Shape the body of a hinged lid over a centrifuge chamber at 4 °C, 800 a year, to be raised by one hand with at most 50 N and wiped with ethanol. From the rotor's axis (x right, y back) and the lid's underside, it lies between a fixed cover at x -222.5 and a side wall at x 223, and from y -245, where only a grip may project, in line with the housing's console at x 49, to y 213; its top is 33 mm up and curves down to 2 mm at the front, and a gasket 394 mm across presses on it from below. A 5 mm steel plate inside, 3 mm above the underside, takes all loads: M5 screws enter it from below for two hinges (x ±144 and ±164, y 197), a gas spring (x 201, y 140 and 178) and a lock strike (x ±11.5), whose 38 x 20 mm foot must bear on the steel at y -224, and a sight hole on the axis takes two clear panes, 30 mm across and 3 mm thick, the lower one against the plate.

The steel plate does the work, so the body only has to enclose it, seal and feel right in the hand. I cast polyurethane round the plate. This joins the two without fasteners, allows thick sections, and suits 800 a year, which would not repay a steel mould.

The lid is 441 mm wide, with 2 mm to the cover and 2.5 mm to the wall. Its underside is flat where the gasket presses. The 3 mm of resin below the plate keeps the steel out of the chamber's damp air.

At the strike this skin is left open, 39 x 21 mm, so that the lock pulls on steel and not on resin. Above each thread there is a 2 mm deep hole for the screw's tip.

The front edge is too thin to hold. A bowed grip, about 278 mm wide, grows out of it, with a hollow 12.5 mm high and 13 mm deep for the fingertips.

The panes sit in 30.4 mm recesses over a 20 mm bore, flush with top and underside.

CAD program (CadQuery, mm):

```python
"""Lid.

The origin is on the bench, under the middle of the housing's front:
the rotor's axis stands at x = CX, y = CY, and the lid's underside is at z = LID_Z.
"""

import cadquery as cq

WIDTH, DEPTH, HEIGHT = 630, 575, 355
PLATE = 4
SEAM = 0.5
WALL_X = WIDTH / 2 - PLATE
CREASE_Z = 207
CROWN_FROM, CROWN_TO = 117, 255
CX, CY = 88, 362
LID_Z = 322
LID_W = 441
LID_PLATE_Z, LID_PLATE_T = LID_Z + 3, 5
WINDOW_D, WINDOW_T, WINDOW_BORE = 30, 3, 20
WINDOW_Z = (HEIGHT - WINDOW_T, LID_Z)  # the inner pane bears on the armour from below
HINGE_Y = DEPTH + 4
HINGE_HOLE = 20
HINGES = (CX - 154, CX + 154)
HINGE_SCREWS = [x + side for x in HINGES for side in (-10, 10)]
STRUT_X, STRUT_TOP, STRUT_HOLE = WALL_X - 22, (521, 309), 19
STRIKE_Y = 138
STRIKE_W = 20
STRIKE_FOOT = (38, STRIKE_W, 6)
STRIKE_HOLE = 11.5
STRIKE_SCREWS = [(CX + x, STRIKE_Y) for x in (-STRIKE_HOLE, STRIKE_HOLE)]
LID_SCREWS = [(x, HINGE_Y - HINGE_HOLE) for x in HINGE_SCREWS] + [(STRUT_X, STRUT_TOP[0] + y) for y in (-STRUT_HOLE, STRUT_HOLE)]
CONSOLE_X = 137


def rods(d, z0, z1, points):
    """Upright cylinders at points (x, y)."""
    return cq.Workplane("XY", origin=(0, 0, z0)).pushPoints(points).circle(d / 2).extrude(z1 - z0)


def crowned(x, z):
    """A slab with the housing's crown, from height z up."""
    return (
        cq.Workplane("YZ", origin=(x[0], 0, 0))
        .moveTo(CROWN_FROM, z)
        .lineTo(DEPTH, z)
        .lineTo(DEPTH, HEIGHT)
        .lineTo(CROWN_TO, HEIGHT)
        .tangentArcPoint((CROWN_FROM, CREASE_Z + CROWN_FROM), relative=False)
        .close()
        .extrude(x[1] - x[0])
        .edges("<X or >X")
        .filter(lambda e: e.BoundingBox().zmin > LID_Z + 1)
        .fillet(1.5)
    )


def make_lid_plate():
    """Room for the armour, cast into the lid; hinges, strut and strike are screwed to it."""
    half = [(45, STRIKE_Y - 10.5, 3), (45, 160, 5), (LID_W / 2 - 8, 160, 10), (LID_W / 2 - 8, DEPTH - 6, 10)]
    plate = (
        cq.Workplane("XY", origin=(CX, 0, LID_PLATE_Z))
        .polyline([(side * x, y) for side in (1, -1) for x, y, _ in half[::side]])
        .close()
        .center(0, CY)
        .polarArray(150, 0, 360, 8)  # the resin keys through these
        .circle(8)
        .extrude(LID_PLATE_T)
    )
    for x, y, r in half:
        plate = (
            plate.edges("|Z")
            .filter(lambda e: abs(abs(e.Center().x - CX) - x) < 0.01 and abs(e.Center().y - y) < 0.01)
            .fillet(r)
        )
    return plate


# the grip, in line with the console
grip_end = cq.Workplane("XZ", origin=(CONSOLE_X, CROWN_FROM - 4, LID_Z + 17.5 - 560)).circle(560).val()
grip = (
    cq.Workplane("XY", origin=(-WALL_X, 0, LID_Z))
    .box(2 * WALL_X - 5, DEPTH, HEIGHT - LID_Z, centered=False)
    .intersect(cq.Workplane(obj=cq.Solid.extrudeLinear(grip_end, [], cq.Vector(0, 1, 0.12).normalized() * 125)))
)

# room for the fingers
fingers = (
    cq.Workplane("XZ", origin=(CONSOLE_X, CROWN_FROM + 9, LID_Z + 12.5 - 660))
    .circle(660)
    .extrude(CROWN_FROM + 9)
)

# the strike's seat
seat = (
    cq.Workplane("XY", origin=(CX, STRIKE_Y, LID_Z))
    .rect(STRIKE_FOOT[0] + 2 * SEAM, STRIKE_FOOT[1] + 2 * SEAM)
    .extrude(LID_PLATE_Z - LID_Z)
)

lid = (
    crowned((CX - LID_W / 2, CX + LID_W / 2), LID_Z)
    .union(grip)
    .cut(fingers)
    .cut(rods(WINDOW_BORE, LID_Z, HEIGHT, [(CX, CY)]))
)
for z in WINDOW_Z:
    lid = lid.cut(rods(WINDOW_D + 0.4, z, z + WINDOW_T, [(CX, CY)]))
lid = (
    lid.cut(make_lid_plate())
    .cut(rods(5.5, LID_Z, LID_PLATE_Z, LID_SCREWS))
    .cut(rods(5, LID_PLATE_Z, LID_PLATE_Z + 7, LID_SCREWS + STRIKE_SCREWS))
    .cut(seat)
)

result = lid
```
